- Fixed hollow journal on the undriven side of a robot's shoulder joint. The arm turns on it and the cables pass through it.
- Datum: floor of a recess in the fixed cheek, Ø126 and 4 mm deep, with six M4 threads on Ø119 and a Ø112 bore beyond.
- Ball bearing 100 × 125 × 13, its near face 14 mm inward from the datum. The inner ring must not creep.
- A ground shim, Ø100.2 × Ø105.8 and about 0.5 mm thick, goes behind the inner ring and preloads it by 0.03 mm.
- A plastic liner, 0.1 mm larger than the bore, is pressed in from the cheek side and snaps behind the inner end.
- Load: about 130 N of weight, more in motion. The joint's other bearing sets the true axis.
- 300 a year.

The cables want the largest hole the bearing allows. A Ø92 bore leaves a 4 mm wall under the Ø100 journal, ample for a few hundred newtons.

The journal is 0.02 mm over the bearing's bore, so the inner ring is tight. Behind it a shoulder 2 mm high backs the shim. It stands 13.53 mm from the datum, so a 0.5 mm shim fills the gap to the bearing and adds the 0.03 mm of preload.

The flange is 6 mm thick and Ø125.7, 0.3 mm smaller than its recess. The other bearing fixes the axis, and this play lets the stub line up with it before the six screws are tightened.

The inner end of the bore is broken by only 0.1 mm, to leave a sharp edge for the liner's snap. Turned from 6061, with flange and journal cut in one chucking so that they run true to each other.

The part in FreeCAD (millimetres):

```python
"""J2 stub."""

import math
import FreeCAD as App
import Part
from FreeCAD import Vector

LEAD_IN = 0.5
MILLED_STUB_PLAY = 0.3  # lets the stub line up with the joint's other bearing
BEARING_PRESS = 0.02
CLEAR = {3: 3.4, 4: 4.5, 5: 5.5, 6: 6.6, 8: 9, 10: 11}
DRUM_HALF = 75
FLANGE_D, FLANGE_BOLTS, FLANGE_COUNT, FLANGE_M = 126, 119, 12, 4
SHIM_T = 0.5
SHIM_NIP = 0.03
J2_SEAT = 89
IDLER_BORE, IDLER_WIDTH, IDLER_HOLE, IDLER_FLANGE, IDLER_COUNT = 100, 13, 92, 6, 6
BARB_EDGE = 0.1


def polar(r, angle):
    return (r * math.cos(math.radians(angle)), r * math.sin(math.radians(angle)))


def circle_of(d, count, start=0):
    return tuple(polar(d / 2, start + 360 * k / count) for k in range(count))


def chamfered(profile):
    """A corner with a third number is broken by that much."""
    points = []
    for before, corner, after in zip(profile[-1:] + profile[:-1], profile, profile[1:] + profile[:1]):
        if len(corner) < 3 or not corner[2]:
            points.append(tuple(corner[:2]))
            continue
        for other in (before, after):
            share = corner[2] / math.dist(corner[:2], other[:2])
            points.append(tuple(c + (o - c) * share for c, o in zip(corner[:2], other)))
    return points


def spin(profile):
    """Revolves (r, z) corners about z."""
    points = [Vector(r, 0, z) for r, z in chamfered(profile)]
    section = Part.Face(Part.makePolygon(points + points[:1]))
    return section.revolve(Vector(0, 0, 0), Vector(0, 0, 1), 360)


def stub_profile(reach):
    """z = 0 is the datum, and +z points inward. The inner ring is tight, and a shim on the stub's shoulder preloads it."""
    bore, journal, pilot = IDLER_HOLE / 2, (IDLER_BORE + BEARING_PRESS) / 2, (FLANGE_D - MILLED_STUB_PLAY) / 2
    shoulder, end = reach - (SHIM_T - SHIM_NIP), reach + IDLER_WIDTH
    return [(bore, -IDLER_FLANGE, LEAD_IN), (pilot, -IDLER_FLANGE, LEAD_IN), (pilot, 0, LEAD_IN), (journal + 2, 0), (journal + 2, shoulder, 0.3),
            (journal, shoulder), (journal, end, LEAD_IN), (bore, end, BARB_EDGE)]


def stub_cuts():
    spots = circle_of(FLANGE_BOLTS, IDLER_COUNT, -180 / FLANGE_COUNT)
    return [Part.makeCylinder(CLEAR[FLANGE_M] / 2, IDLER_FLANGE + 2, Vector(x, y, -IDLER_FLANGE - 1)) for x, y in spots]


profile = stub_profile(J2_SEAT - DRUM_HALF)
cuts = stub_cuts()

result = spin(profile).cut(cuts)
Part.show(result)
```
